Hauled over the pool's edge or laid on a step, a suction cleaner rests on the place where its two pipes enter a ball-shaped junction, and this piece is the bumper there, taking up to 15 N on any edge. It goes round the junction's skirt, an oblong with two half circles of 19.3 mm radius on centres 36 mm apart at its free end, flaring by 0.6° toward the ball; the ball is 106 mm across, with its centre 78 mm from that end. The skirt is ASA, the piece stays on for good in sun and chlorinated water, and 20,000 are wanted a year.

A bumper needs reach without a thick wall. Three ribs, 3 mm thick, stand on an oblong sleeve with a 3 mm wall, which the flare of its bore thins to 2.7 mm at the ball. They grow toward the ball: 108 x 68, 114 x 72 and 120 x 76 mm. At its flank the largest overhangs the sleeve by 15.5 mm. With 15 N spread over 20 mm of edge, its root sees 15 x 15.5 / 21 = 11 MPa, a quarter of what ASA yields at.

The sleeve is 25.8 mm long and slides up the skirt until it meets the ball. Its bore has the skirt's own 0.6° flare and 0.15 mm of room for solvent cement, which bonds ASA to ASA.

It is injection moulded. The halves part sideways between the ribs, so the ribs thin by 0.6° a face toward their sides.

The model, in FreeCAD:

```python
"""Collar. A ribbed bumper, pushed up to the sphere and cemented round its skirt.
z = 0 is the sleeve's lower end, 3 mm up from the skirt's free end; z runs toward the sphere."""

import math
import FreeCAD as App
import Part
from FreeCAD import Vector

WALL = 3
DRAFT = 1
SIDE_DRAFT = 0.6
TUBE_PITCH = 36
SKIRT_AT = 391
SKIRT_R = 19.3
COLLAR_AT, COLLAR_H, COLLAR_PLAY = 394, 25.8, 0.15
COLLAR_RIBS = [(2, 54, 34), (11.5, 57, 36), (21, 60, 38)]  # height on the collar, half length, half width


def tan(degrees):
    return math.tan(math.radians(degrees))


def slab(x0, x1, z, thick, half_width, draft=DRAFT):
    """A level plate that thins toward both sides of y = 0."""
    edge = thick / 2 - half_width * tan(draft)
    rim = [(-half_width, -edge), (0, -thick / 2), (half_width, -edge), (half_width, edge), (0, thick / 2), (-half_width, edge)]
    points = [Vector(x0, y, z + h) for y, h in rim]
    return Part.Face(Part.makePolygon(points + points[:1])).extrude(Vector(x1 - x0, 0, 0))


def outline(z, r):
    """A level slot round both tube axes, with end radius r."""
    c = TUBE_PITCH / 2
    return Part.Wire([
        Part.LineSegment(Vector(-c, -r, z), Vector(c, -r, z)).toShape(),
        Part.Arc(Vector(c, -r, z), Vector(c + r, 0, z), Vector(c, r, z)).toShape(),
        Part.LineSegment(Vector(c, r, z), Vector(-c, r, z)).toShape(),
        Part.Arc(Vector(-c, r, z), Vector(-c - r, 0, z), Vector(-c, -r, z)).toShape(),
    ])


def stadium(z, r, height, flare=0.6):
    """The outline round both tubes, widening upward from radius r at z."""
    return Part.makeLoft([outline(z, r), outline(z + height, r + height * tan(flare))], True, True)


bore_r = SKIRT_R + COLLAR_PLAY + (COLLAR_AT - SKIRT_AT) * tan(0.6)
collar = Part.Face(outline(0, bore_r + WALL)).extrude(Vector(0, 0, COLLAR_H))
for z, length, width in COLLAR_RIBS:
    plan = Part.Face(Part.Wire([Part.Ellipse(Vector(0, 0, z), length, width).toShape()]))
    column = plan.extrude(Vector(0, 0, WALL)).fuse(plan.extrude(Vector(0, 0, -WALL)))
    collar = collar.fuse(slab(-length - 1, length + 1, z, WALL, width + 1, SIDE_DRAFT).common(column))
collar = collar.cut(stadium(0, bore_r, COLLAR_H)).removeSplitter()

result = collar
Part.show(result)
```
